This part closes the rear of an oil-filled gear chamber, 80 mm in bore, while turning with the spindle at up to 50 rpm; behind it is open to coolant. Measured rearwards from the gear's rear face, it is clamped between that face and a 66 mm nut starting at 7.5 mm, on a 52 mm spindle seat. Behind the nut a 70 mm ring, which turns with the spindle, starts at 19.5 mm. The gear's worm, 22.5 mm across, lies crosswise, its axis 6 mm ahead of the gear's rear face and 47.6 mm from the spindle's axis. A 2.62 mm O-ring lies in the chamber wall from 16.2 to 19.2 mm, in a groove 84.4 mm across, and a Hall switch ends flush with the wall at 8 mm and must sense one point per turn; the yearly need is 1,200.

Coolant on one side and a magnet to carry decide the material: 303 stainless resists rust and, being austenitic, doesn't short-circuit the magnet's field. It is turned, then its rim is ground, because an O-ring rubs on it.

The rim is 79.6 mm across and 7.5 mm wide, so it covers the O-ring with room at both sides. It squeezes the cord by only 8 %, for low drag. A 7.5 mm web takes the nut's clamping, and a groove in its bore holds a second, static O-ring against the spindle. The rear is hollowed to 68 mm, which lets the nut sit inside the rim; the last 3 mm open to 72 mm, to clear the 70 mm ring.

Ahead of the rim the outside drops to 77.6 mm. A pocket there, 5.1 mm wide and 2.2 mm deep, takes a 5 x 2 mm magnet, glued in below the surface, about 1.4 mm from the switch. Over the last 3.5 mm before the gear the outside steps down to 66 mm, to clear the worm.

The model, in CadQuery:

```python
"""Oil shield. Its ground rim runs in the body's O-ring; stainless, as it is wet with coolant and carries the home magnet.

z grows forwards, and the gear's rear face is at z = 70.
"""

import cadquery as cq

SEAT_D = 52
NUT_S = 54
NUT_D = 66
NUT_T = 8.5
SHIELD_D, SHIELD_LAND, SHIELD_NOSE_D, SHIELD_BORE = 79.6, (48.5, 56), 77.6, SEAT_D + 0.05
MAGNET_S = 62
MAGNET_SEAT = (5.1, 2.2)  # diameter, depth
BORE_GROOVE = (54.8, 65, 2.5)  # diameter, z, width
WORM_S = 76
GEAR_W = 12
GEAR_S = WORM_S - GEAR_W / 2
RING_S = 50.5
RING_D = 70

(rear, front), floor = SHIELD_LAND, NUT_S + NUT_T

# Half section through corners (diameter, z), with its chamfers
section = [
    (RING_D + 2, rear),
    (SHIELD_D - 2 * 0.3, rear),
    (SHIELD_D, rear + 0.3),
    (SHIELD_D, front),
    (SHIELD_NOSE_D, front + 2.5),
    (SHIELD_NOSE_D, GEAR_S - 3.5 - 0.5),
    (SHIELD_NOSE_D - 2 * 0.5, GEAR_S - 3.5),
    (NUT_D, GEAR_S - 3.5),
    (NUT_D, GEAR_S),
    (SHIELD_BORE + 2 * 0.5, GEAR_S),
    (SHIELD_BORE, GEAR_S - 0.5),
    (SHIELD_BORE, floor),
    (NUT_D + 2, floor),
    (NUT_D + 2, RING_S + 1),
    (RING_D + 2, RING_S + 1),
]
shield = (
    cq.Workplane("XZ")
    .polyline([(d / 2, z) for d, z in section])
    .close()
    .revolve(360, (0, 0), (0, 1))
)

groove_d, groove_z, groove_width = BORE_GROOVE
groove = cq.Workplane("XY", origin=(0, 0, groove_z)).circle(groove_d / 2).extrude(groove_width)

magnet_d, magnet_depth = MAGNET_SEAT
magnet_seat = (
    cq.Workplane("YZ", origin=(-SHIELD_NOSE_D / 2, 0, MAGNET_S))
    .circle(magnet_d / 2)
    .extrude(magnet_depth)
)

result = shield.cut(groove).cut(magnet_seat)
```
